This is the visible upper-leg cover of a life-size display robot. It should look like a full thigh that tapers to the knee.

Heights run along the leg's post from the floor; x points outward. The post is a 30 mm square steel tube with 4 mm corners. It has an M3 thread in its outer face at 682 mm. A 9 mm cable runs beside it, 25 mm from its centre, on the rear of one leg. The cover goes on from below.

The shin cover's upper edge dips to 398 mm at the post and rises to about 425 mm inside and 450 mm outside. A separate black hip cup, 160 × 128 mm at its foot, stands inside the cover's top from 693 mm upward. The cover may not reach above 800 mm.

The two legs are mirror images. The cover carries its own weight and visitors' touch, indoors. We build eight a year.

A double-curved shell with inner bulkheads, eight times a year, suits sintered PA12: no mould, and the collars come with the skin. The wall is 2.5 mm, and the surface is painted.

The shell is lofted through ovals and is 198 mm across at 720 mm. Front and back are alike, so the same piece turned half round fits the other leg.

Two 3 mm bulkheads, at 450 and 690 mm, hold it on the post. Each has a square collar 18 mm high, which should slide up the post but not rock much. It has 0.5 mm of play a side, a 31 mm hole: structural tube of this size may measure 30.5 mm (EN 10219-2), and its paint adds about 0.2 mm, so a 30.4 mm hole could be 0.3 mm too small, and the shell would jam. With the collars 240 mm apart, the shell can tilt by only about 0.2 degrees on a 30 mm post. The upper one is also the floor for the hip cup. Both have an 11 mm cable hole on each side of the post, because the piece is used both ways round.

One M3 screw through the upper collar fixes height. A 7 mm hole in the skin lets the screw and key in. The lower edge curves up from 414 mm, clear of the shin cover.

The model, in CadQuery:

```python
"""Thigh shell."""

import cadquery as cq

SKIN, PLAY = 2.5, 0.5  # wall of printed covers, collars' play on each side of the post: painted tube may measure 30.7
CLEAR = {2: 2.3, 2.2: 2.5, 2.9: 3.3, 3: 3.4, 3.5: 4, 4: 4.5, 4.8: 5.3, 5: 5.5, 6: 6.6, 8: 9}  # clearance holes
TUBE = 30
THIGH = [(400, -48, 62, 52), (470, -62, 84, 63), (570, -79, 95, 73), (720, -102, 96, 81), (880, -122, 96, 85)]
THIGH_RIM = [(-110, 717), (100, 787)]
KNEECAP = [(-75, 447), (8, 414), (95, 458)]
THIGH_WEBS, COLLAR_H, WEB_T = (450, 690), 18, 3
LEG_LEAD_Y, LEG_LEAD_HOLE = 25, 11


def oval(rows, grow=0):
    """A limb lofted through oval sections."""
    sections = [
        cq.Wire.makeEllipse(
            (outer - inner) / 2 + grow,
            deep + grow,
            cq.Vector((inner + outer) / 2, 0, z),
            cq.Vector(0, 0, 1),
            cq.Vector(1, 0, 0),
        )
        for z, inner, outer, deep in rows
    ]
    return cq.Workplane(obj=cq.Solid.makeLoft(sections))


COLLAR_HALF = TUBE / 2 + PLAY + WEB_T
THIGH_SCREW = (COLLAR_HALF, 0, THIGH_WEBS[1] + WEB_T - COLLAR_H + 7)


def webs(rows, heights):
    """Bulkheads with a square collar that slides on the post, and ways for the 12 V feed; the upper one has two windows."""
    collars = (
        cq.Workplane("XY")
        .pushPoints([(0, 0, z + WEB_T - COLLAR_H) for z in heights])
        .box(2 * COLLAR_HALF, 2 * COLLAR_HALF, COLLAR_H, centered=(True, True, False))
    )
    windows = (
        cq.Workplane("XY", origin=(0, 0, heights[1]))
        .pushPoints([(s * 46, 0) for s in (-1, 1)])
        .circle(36 / 2)
        .extrude(WEB_T)
    )
    return (
        cq.Workplane("XY")
        .pushPoints([(0, 0, z) for z in heights])
        .box(300, 300, WEB_T, centered=(True, True, False))
        .intersect(oval(rows, -SKIN / 2))
        .union(collars)
        .cut(post_way())
        .cut(windows)
    )


def post_way():
    post = (
        cq.Workplane("XY")
        .rect(TUBE + 2 * PLAY, TUBE + 2 * PLAY)
        .extrude(1000)
        .edges("|Z")
        .fillet(2)
    )
    leads = (
        cq.Workplane("XY")
        .pushPoints([(0, s * LEG_LEAD_Y) for s in (-1, 1)])
        .circle(LEG_LEAD_HOLE / 2)
        .extrude(1000)
    )
    return post.union(leads)


def key_way(place):
    """Lets a collar's screw and its key through the skin"""
    return cq.Workplane("YZ", origin=place).circle(7 / 2).extrude(100)


def collar_screw(place):
    shank = cq.Workplane("YZ", origin=place).circle(CLEAR[3] / 2).extrude(-(WEB_T + 1))
    return shank.union(key_way(place))


above_rim = (
    cq.Workplane("XZ")
    .polyline([*THIGH_RIM, (THIGH_RIM[1][0], 900), (-140, 900), (-140, THIGH_RIM[0][1])])
    .close()
    .extrude(700, both=True)
)

below_kneecap = (
    cq.Workplane("XZ")
    .moveTo(*KNEECAP[0])
    .spline(KNEECAP[1:], includeCurrent=True)
    .lineTo(KNEECAP[-1][0], 380)
    .lineTo(KNEECAP[0][0], 380)
    .close()
    .extrude(700, both=True)
)

result = (
    oval(THIGH)
    .cut(oval(THIGH, -SKIN))
    .union(webs(THIGH, THIGH_WEBS))
    .cut(above_rim)
    .cut(below_kneecap)
    .cut(collar_screw(THIGH_SCREW))
)
```
